A lab gripper holds microplates between two sliding jaws. This finger carries one jaw's grip out to the plate.

Datum: the centre of the jaw's tab; x toward the plate, y outward from the gripper's middle.

- The tab is 5.5 × 14 mm with round ends, long along y, and stands 3 mm below the gripper's floor. It has M2.5 threads at y = ±4 mm.
- At x = 124, y = 59 mm a 2 mm upright pin carries a rocking tip, 44 mm long and centred on the pin.
- The tip has a slot 3.08 mm high, open outward. Its floor lies 3 mm from the pin on the plate's side. The tip must swing at least 1 degree either way and stay level.
- At the pin: 11 N of grip, and 2.5 N of plate weight.
- Clean, dry laboratory; the finger is visible.
- 150 a year.

Tab and pin lie 124 mm apart one way and 59 mm the other, so the finger is a flat L, milled from 6061-T6 and anodised black. It is 5 mm thick and runs 2 mm below the gripper's floor.

A socket 1 mm deep fits the tab with 0.08 mm of play and stops the finger from twisting. Two countersunk M2.5 screws hold it up and keep it from tipping: 2.5 × 124 / 2.75 = 113 N between them, as the tab is only 5.5 mm wide.

The bar across is 12 mm wide and the long arm 8 mm. Where the arm leaves its thick root, 90 mm from the pin, the grip gives 11 × 90 / 53 = 19 N/mm², and 20 where the tongue starts.

The end is a tongue, 5 mm wide and 3 mm thick, that fills the tip's slot along its whole length and keeps the tip level. Its inner face is 2.5 mm from the pin. The 0.5 mm left to the slot's floor lets the tip swing 1.3 degrees. The pin turns freely in a 2.1 mm hole.

The part in build123d (millimetres):

```python
"""Right finger. The tab's centre is at x = 14, y = 0, and x points away from the plate; the underside of the gripper's floor is at z = -48."""

from math import acos, atan2, cos, degrees, hypot, radians, sin
from build123d import *

GRIP_X = 110
CLEAR = {2: 2.4, 2.5: 2.9, 3: 3.4, 4: 4.5, 5: 5.5, 6: 6.6}
COUNTERSINK = 2.24
PLAY = 0.04
FINGER_X = (-18, 132)
FINGER_W = 8
FINGER_Z = (-55, -50)
BAR_W = 12
ROCKER_L = 44
PAD = (8, 7, 1.5)
ROCKER_WEB, ROCKER_GAP, ROCKER_PIN, TONGUE_T = 2.5, 0.5, (2, 8), 3
JAW_X = 14
JAW_REACH = 52
TAB = (5.5, 14)
TAB_HOLES = (4, -4)


def polar(r, angle, centre=(0, 0)):
    return centre[0] + r * cos(radians(angle)), centre[1] + r * sin(radians(angle))


def oblong(w, h, at=(0, 0), r=0):
    with BuildSketch() as sketch, Locations(at):
        RectangleRounded(w, h, r) if r else Rectangle(w, h)
    return sketch.sketch


def span(x0, x1, y0, y1, r=0):
    return oblong(abs(x1 - x0), abs(y1 - y0), ((x0 + x1) / 2, (y0 + y1) / 2), r)


def hull(*circles):
    """The band round circles (x, y, r), given anticlockwise; one with a negative r presses it in."""
    pairs = list(zip(circles, circles[1:] + circles[:1]))
    leaves = [degrees(atan2(b[1] - a[1], b[0] - a[0]) - acos((a[2] - b[2]) / hypot(b[0] - a[0], b[1] - a[1]))) for a, b in pairs]
    edges = []
    for k, (a, b) in enumerate(pairs):
        wrap = (leaves[k] - leaves[k - 1]) % 360 - 360 * (a[2] < 0)
        edges.append(Edge.make_three_point_arc(*(polar(a[2], leaves[k - 1] + wrap * t, a) for t in (0, 0.5, 1))))
        edges.append(Edge.make_line(polar(a[2], leaves[k], a), polar(b[2], leaves[k], b)))
    return Sketch([Face(Wire(edges))])


def slot(a, b, w):
    return hull((*a, w / 2), (*b, w / 2))


def blended(shape, r, where=lambda corner: True):
    """The outline with its sharp corners rounded."""
    face = shape.faces().sort_by(SortBy.AREA)[-1]

    def sharp(corner):
        ways = [edge.tangent_at(end) for edge in face.edges() for end in (0, 1) if (edge.position_at(end) - Vector(corner)).length < 1e-4]
        return len(ways) == 2 and ways[0].cross(ways[1]).length > 0.02

    return Sketch([face.fillet_2d(r, [corner for corner in face.vertices() if sharp(corner) and where(corner)])])


def pad(shape, z0, z1, on=Plane.XY, mode=Mode.ADD):
    extrude(on.offset(min(z0, z1)) * shape, amount=abs(z1 - z0), dir=on.z_dir, mode=mode)


def pocket(shape, z0, z1, on=Plane.XY):
    pad(shape, z0, z1, on, Mode.SUBTRACT)


def half_section(*corners):
    """Corners (diameter, z) or (diameter, z, chamfer), as a face beside the z axis."""
    points, places = [], [Vector(c[0] / 2, 0, c[1]) for c in corners]
    for k, corner in enumerate(corners):
        here, beside = places[k], (places[k - 1], places[(k + 1) % len(places)])
        points += [here + (other - here).normalized() * corner[2] for other in beside] if len(corner) > 2 else [here]
    return Face(Wire.make_polygon(points))


def spots(points, z, under=False, on=Plane.XY):
    """Places for holes or screws that go in at z, from above or from under."""
    return [on.location * Pos(x, y, z) * Rot(180 if under else 0, 0, 0) for x, y in points]


def holes(steps, points, z, under=False, on=Plane.XY):
    """Holes whose wall runs through steps (diameter, depth)."""
    tool = Solid.revolve(half_section((0, 0), *((d, -depth) for d, depth in steps), (0, -steps[-1][1])), 360, Axis.Z)
    add([place * tool for place in spots(points, z, under, on)], mode=Mode.SUBTRACT)


def drilled(d, depth):
    return [(d, 0), (d, depth)]


def countersunk(m, depth):
    return [(COUNTERSINK * m, 0), (CLEAR[m], (COUNTERSINK * m - CLEAR[m]) / 2), (CLEAR[m], depth)]


PIN_Y = (ROCKER_WEB + ROCKER_GAP + FINGER_W) / 2  # from a rocker's face to its pin


def tab_outline(play=0):
    return slot((JAW_X, (TAB[0] - TAB[1]) / 2), (JAW_X, (TAB[1] - TAB[0]) / 2), TAB[0] + play)


way = -1

inner, neck = JAW_REACH + PAD[2], GRIP_X - ROCKER_L / 2 - ROCKER_GAP
back = min(FINGER_X[0], way * JAW_X - BAR_W / 2)
arm = span(way * back, way * (neck - 2.6), inner, inner + FINGER_W)
tongue = span(way * (neck - FINGER_W), way * FINGER_X[1], inner + ROCKER_WEB + ROCKER_GAP, inner + FINGER_W)
root = span(way * back, way * (JAW_X + BAR_W / 2), inner - 7, inner + 1)
bar = span(JAW_X - BAR_W / 2, JAW_X + BAR_W / 2, -TAB[1] / 2 - 2, inner)
with BuildPart() as part:
    pad(blended(arm + [tongue, root, bar], 2.6, lambda corner: abs(corner.X) < GRIP_X / 2 or abs(corner.X) < neck and corner.Y > inner + 1), *FINGER_Z)
    pocket(span(way * neck, way * 2 * GRIP_X, 0, 2 * inner), FINGER_Z[0] + TONGUE_T, FINGER_Z[1])
    pocket(tab_outline(2 * PLAY), FINGER_Z[1] - 1, FINGER_Z[1])
    holes(countersunk(2.5, FINGER_Z[1] - FINGER_Z[0]), [(JAW_X, y) for y in TAB_HOLES], FINGER_Z[0], under=True)
    holes(drilled(ROCKER_PIN[0] + 0.1, TONGUE_T), [(way * GRIP_X, inner + PIN_Y)], FINGER_Z[0], under=True)

result = part.part
```
